- Closes a service opening in a robot pedestal, so that chips and hands stay out.
- The pedestal's column is a steel tube, 219 mm outside with an 8 mm wall.
- The opening is a 120 mm round hole, bored square to the tube's axis.
- Two M5 threads lie in the tube wall on the hole's vertical centre line, 70 mm above and below its middle.
- It comes off only when the arm is lifted, and goes back on by hand.
- No load but a kick; oil mist, no need to be tight.
- Number: 40 a year.

A flat plate would touch the tube along one line and gape at both sides. The cover is therefore rolled to the tube's own 109.5 mm radius over its whole width. Thin DC01 sheet rolls easily, and 2 mm stands up to a kick.

The 120 mm hole spans 2 x asin(60 / 109.5) = 66 degrees of the tube. The cover spans 80, which laps the edge by about 13 mm at each side.

It is 160 mm high, 20 mm past the hole above and below. That puts the screws midway in the lap, 10 mm from the hole's edge and 10 mm from the cover's. Two 5.5 mm clearance holes are enough, since the curve itself keeps the cover from turning.

The laser cuts blank and holes together, and 5 mm corners leave nothing sharp to catch a trouser leg.

The model, in CadQuery:

```python
"""Hand hole cover. Rolled to the column, about whose axis it is drawn."""

import cadquery as cq

PEDESTAL = dict(tube=219)
HAND_HOLE = dict(screws=[(0, -70), (0, 70)])  # the cover's screws from its middle
HOLE_COVER = dict(arc=80, h=160, t=2, corner=5)
CLEAR = {3: 3.4, 4: 4.5, 5: 5.5, 6: 6.6, 8: 9, 10: 11, 12: 13.5, 16: 17.5}


def drill(plane, points, d, depth):
    """Holes that go down from a plane."""
    return cq.Workplane(plane).pushPoints(points).circle(d / 2).extrude(-depth)


def end_view(x):
    """Sketch plane at x whose axes are y and z; its normal is +x."""
    return cq.Plane(origin=(x, 0, 0), xDir=(0, 1, 0), normal=(1, 0, 0))


c, r = HOLE_COVER, PEDESTAL["tube"] / 2
part = (
    cq.Workplane("XZ")
    .center(r + c["t"] / 2, 0)
    .rect(c["t"], c["h"])
    .revolve(c["arc"], (-r - c["t"] / 2, 0, 0), (-r - c["t"] / 2, 1, 0))
    .edges("%LINE and (not |Z)")
    .fillet(c["corner"])
    .rotate((0, 0, 0), (0, 0, 1), -c["arc"] / 2)
)

result = part.cut(drill(end_view(r + c["t"]), HAND_HOLE["screws"], CLEAR[5], 2 * c["t"]))
```
